Aramid yarn from a fibre cord is spread over a brass post at the back of a plug and must be clamped there against a 44 N pull. The post is 2.9 mm in diameter and stands 5.5 mm out of the plug's rear face; measured from that face it is knurled from 0.8 to 2.8 and has a groove 2.5 mm across from 2.8 to 3.8. The yarn needs about 0.15 mm all round while the clamp is slipped on, and a heat-shrink tube with a 4.5 mm bore must pass over everything afterwards. Bench workers fit one million of these a year with a hand or press tool.

A clamp that is slipped on loose and then squeezed needs a metal that deforms without cracking, so I use aluminium 3003-H14. It is simply sawn from drawn tube, 3.8 mm outside with a 0.3 mm wall. The 3.2 mm bore gives the yarn its 0.15 mm all round, and the outside passes easily through the shrink tube.

Leaving out the thickness of the flattened yarn, crimping closes the bore to 2.9 mm and the outside to 3.55, and the wall thickens to about 0.33. The same stroke sinks a bead 0.2 mm into the post's groove, with sloping flanks that bend the yarn over the groove's edges without cutting it. The pull is then held by shape as well as by friction on the knurl.

The sleeve is 6.5 mm long. It covers the whole exposed post and runs 1 mm past its end.

CAD program (CadQuery, mm):

```python
"""Crimp sleeve. As crimped, with a bead in the post's groove."""

import cadquery as cq

PLUG_LEN = 19
POST_X = 14.8
POST_D = 2.9
GROOVE_D = 2.5
GROOVE_W = 1
CRIMP_GROOVE = 7
SLEEVE_LEN = 6.5
SLEEVE_D = 3.55

# The cord's aramid yarn, which lies under the sleeve, is left out
start, bead = POST_X + CRIMP_GROOVE - PLUG_LEN, (POST_D - GROOVE_D) / 2
course = [(0, 0), (start, 0), (start + bead, bead), (start + GROOVE_W - bead, bead), (start + GROOVE_W, 0), (SLEEVE_LEN, 0)]
sleeve = (
    cq.Workplane("XY")
    .polyline([(x, POST_D / 2 - sunk) for x, sunk in course]
              + [(x, SLEEVE_D / 2 - sunk) for x, sunk in course[::-1]])
    .close()
    .revolve(360, (0, 0, 0), (1, 0, 0))
)

result = sleeve
```
